One absorbent disc is to serve two places round the lower bearing of a turbomolecular pump: three store oil below the bearing, and one catches the oil that passes through it.

- Below: an oil cup, 35.6 mm inside at its floor and 35.9 mm at its rim. Three discs and a 2 mm wick share 10.3 mm of height, hold 5 ml of diester oil and must stay in the cup when it is pulled out. A conical nut, up to 10.3 mm across here, spins in the middle. Only the wick may touch it.
- Above: a well 37 mm across and 2.8 mm deep, closed by a circuit board. A 12 mm shaft spins through it, and oil rises round the shaft through a 17 mm hole in the well's floor. Two 3 mm return cords on a 33 mm circle touch the disc from below.

The shaft turns at 60,000 rpm, at up to 70 °C. 6,000 a year.

A plain ring of felt, 36.5 mm outside, 14 mm inside and 3 mm thick, suits both places. It is die-cut from sheet, and its 11 mm wide band keeps its shape under the knife.

- **Outside.** In the cup the felt is 0.6 to 0.9 mm too large, so it grips the wall and comes out with the cup. In the 37 mm well it drops in freely.
- **Bore.** The shaft decides it: 1 mm stays free all round, or 0.75 mm on one side if the disc lies against the wall of its well. The conical nut has more, at least 1.8 mm. The bore is also smaller than the 17 mm hole under the upper disc, so the felt overhangs that hole by 1.5 mm and meets the rising oil.
- **Thickness.** Three discs and the wick stand 11 mm high in 10.3 mm, which presses the layers together so that oil passes between them. The board squeezes the upper disc by 0.2 mm onto its return cords.
- **Store.** Three discs are π/4 × (36.5² − 14²) × 9 = 8.0 cm³ of felt, squeezed in the cup to π/4 × (35.75² − 14²) × 8.4 = 7.1 cm³. In wool felt of 0.3 g/cm³ the fibres, at 1.3 g/cm³, take 8.0 × 0.3 / 1.3 = 1.8 cm³ of this. That leaves 5.3 cm³ for the 5 ml, and the wick holds some too. The discs alone hold the 5 ml in felt of up to (7.1 − 5) × 1.3 / 8.0 = 0.34 g/cm³, so order it no denser than that.

CAD program (OpenSCAD, mm):

```openscad
// Oil felt.

$fn = 96;

FELT_D = 36.5;
FELT_BORE = 14;
FELT_T = 3;

eps = 0.01;

module plain_ring(bore, d, h) {
    difference() {
        cylinder(d = d, h = h);
        translate([0, 0, -eps])
            cylinder(d = bore, h = h + 2 * eps);
    }
}

plain_ring(FELT_BORE, FELT_D, FELT_T);
```
